Two flat copper bars rise side by side out of a transformer coil and carry opposite currents. In a short circuit they repel each other. A resin-glass lashing will tie them together, and a spacer is needed between them for it to pull against.

- The bars' taped faces are 17 mm apart, give or take the hand-wound tape. Each face is flat over 76 mm, then rounds off.
- The space starts at the coil's top. The outer bar begins to bend 19 mm above that.
- Voltage between the bars: 231 V.
- Fault force between the bars here: 2 kN, outward. Assume that all of it may come back as rebound.
- The windings beside it reach 165 °C for decades, in dusty air.
- Yearly need: 900.

Tape drawn round two bars with nothing between them would pull them inward, or stay slack until a fault threw them apart. A solid block lets the lashing be wound tight.

The block is glass-polyester laminate, because metal would bridge 231 V with only the bars' tape in between. It must be ordered in a grade with a thermal index of 200 °C, as the windings reach 165 °C.

It is 76 mm wide, so it bears on the whole flat of each bar and stays off the rounded edges. It is 18 mm high and ends 1 mm below the outer bar's bend. A rebound of 2,000 N over 76 × 18 mm presses it with only 1.5 MPa.

A plain rectangle needs nothing but saw cuts. The thickness is sawn to 17 mm, and a block can be planed to suit the tape before it is driven in.

CAD program (OpenSCAD, mm):

```openscad
// Bar cleat.

$fn = 96;

LV_TUBE_R = [135, 140];
INNER_PACK_R = [150, 162];
OUTER_PACK_R = [172, 182];
DUCT = INNER_PACK_R[0] - LV_TUBE_R[1];
BAR_W = 80;
BAR_T = 10;
BAR_EDGE_R = 2;
BAR_WRAP_T = 2.5;
CLEAT_H = 18;
START_BAR_Y = LV_TUBE_R[1] + BAR_T / 2;
PHASE_BAR_Y = OUTER_PACK_R[1] - DUCT + BAR_T / 2;

module slab(length, width, thick) {
    translate([-length / 2, -width / 2, 0])
        cube([length, width, thick]);
}

WRAPPED_T = BAR_T + 2 * BAR_WRAP_T;
BAR_SPACING = PHASE_BAR_Y - START_BAR_Y;  // of the upright legs
CLEAT = [BAR_W - 2 * BAR_EDGE_R, BAR_SPACING - WRAPPED_T, CLEAT_H];

slab(CLEAT[0], CLEAT[1], CLEAT[2]);
```
